Truss blocks are coupled through pads, and this piece supplies a pad's locating studs; 80 a year, indoors.

Origin at the pad's centre on its mounting face, x toward the stud side, z outward. A 2 mm backing holds the piece in a rear pocket 0.9 mm deep, from x = 0 to 12 mm and y = ±16.5 mm. Holes in the backing, which the other pad's 3 mm deep sockets match, are at (x, y): 2.6 mm at (3.4, ±14.5) and (3.7, 3.3); 3 mm at (4, −1.5) and (9.5, −1.5); 4.6 mm at (8.5, −12) and (8.5, 12.5); 7 × 3 mm slots along x at (7.5, −6.7) and (6.8, 7.5). An M3 screw passes at (8, 3) in a 3.8 mm hole. Shear is 30 N, and two pads may meet 0.6 mm off centre.

An offset of 0.6 mm is too much for the stud clearance alone without loose studs, so I split it. Each stud is 0.6 mm smaller than its socket, and the plate is 0.6 mm smaller than its pocket: 0.3 mm each way in both places. The screw hole grows to 4.4 mm, so it doesn't stop the plate from floating.

Toward −x the pads' socket blocks limit the offset too, since they lie side by side when mated. With each 0.2 mm from the centre line, they would meet after 0.4 mm, 0.2 mm short of the full offset. I have asked the blocks' designer to set each inner edge back to 0.4 mm from that line. The blocks then meet only after 0.8 mm, and the stud plate needs no change for it.

The plate is 11.4 × 32.4 × 0.8 mm, which leaves 0.1 mm in the pocket's depth. Its rim stays trapped behind the backing and needs no fastener. The studs stand 2.8 mm proud of the backing, 0.2 mm short of the socket floors, and have 0.4 mm chamfers to find their way in.

It is printed in PETG, studs upward, in fine layers. If one 4 mm stud took all 30 N, its shear would be 2.4 MPa across the layers' bond. Bending is harder on it: with the push halfway along its socket, 2.6 mm above the plate, 78 N mm make 12 MPa at its root, about half of what printed PETG can be expected to bear across its layers. A 2 mm stud would have an eighth of that strength, and a 2.4 mm stud about a fifth. With the same play as the thick ones, any of them could meet its socket first, and 30 N would then snap it. So the five round holes of 2.6 and 3 mm stay empty. The two 4 mm studs and the two oblong ones locate the pads without them, and an oblong one bears the same push across its narrow side at 15 MPa.

The part in CadQuery (millimetres):

```python
"""Stud plate."""

import cadquery as cq

CORNER_RADIUS = 0.6
EDGE = 0.4
PAD_WIDTH = 26
PAD_HEIGHT = 35
BACKING = 2
STUD_HEIGHT = 2.8
STUD_PLAY = 0.6  # in the sockets, and again in the backing, where the stud plate floats: 0.3 each way in both
STUD_PLATE = 0.8  # behind the backing
BACKING_RIM = 1
PAD_SCREWS = [(8.5, -12), (8.5, 12.5)]  # at the floor of the two large sockets
PAD_SCREW_SOCKET = 4.6
OBLONG_SOCKETS = [(7.5, -6.7), (6.8, 7.5)]
OBLONG = (7, 3)
COUPLING_PLACE = (8, 3)  # on the pad, to either side
COUPLING_HOLE = 3.8
INSERT_ON_PAD = (*COUPLING_PLACE, 0)  # the coupling screw's hole, among the studs


def coupling_pattern(side, play, height):
    """The studs (side 1) of a pad or the sockets that they enter (side -1), smaller than the sockets by play. The small round sockets stay empty, since studs so thin would snap."""
    rounds = (
        cq.Workplane("XY")
        .pushPoints([(side * x, y) for x, y in PAD_SCREWS])
        .circle((PAD_SCREW_SOCKET - play) / 2)
        .extrude(height)
    )
    oblongs = (
        cq.Workplane("XY")
        .pushPoints([(side * x, y) for x, y in OBLONG_SOCKETS])
        .slot2D(OBLONG[0] - play, OBLONG[1] - play)
        .extrude(height)
    )
    return rounds.union(oblongs)


studs = coupling_pattern(1, STUD_PLAY, BACKING + STUD_HEIGHT)
coupling_hole = cq.Workplane("XY", origin=INSERT_ON_PAD).circle((COUPLING_HOLE + STUD_PLAY) / 2).extrude(STUD_PLATE)
plate = (
    cq.Workplane("XY", origin=((PAD_WIDTH / 2 - BACKING_RIM) / 2, 0, 0))
    .rect(PAD_WIDTH / 2 - BACKING_RIM - STUD_PLAY, PAD_HEIGHT - 2 * BACKING_RIM - STUD_PLAY)
    .extrude(STUD_PLATE)
    .edges("|Z")
    .fillet(CORNER_RADIUS)
    .cut(coupling_hole)
    .union(studs)
    .faces(">Z")
    .edges()
    .chamfer(EDGE)
)

result = plate
```
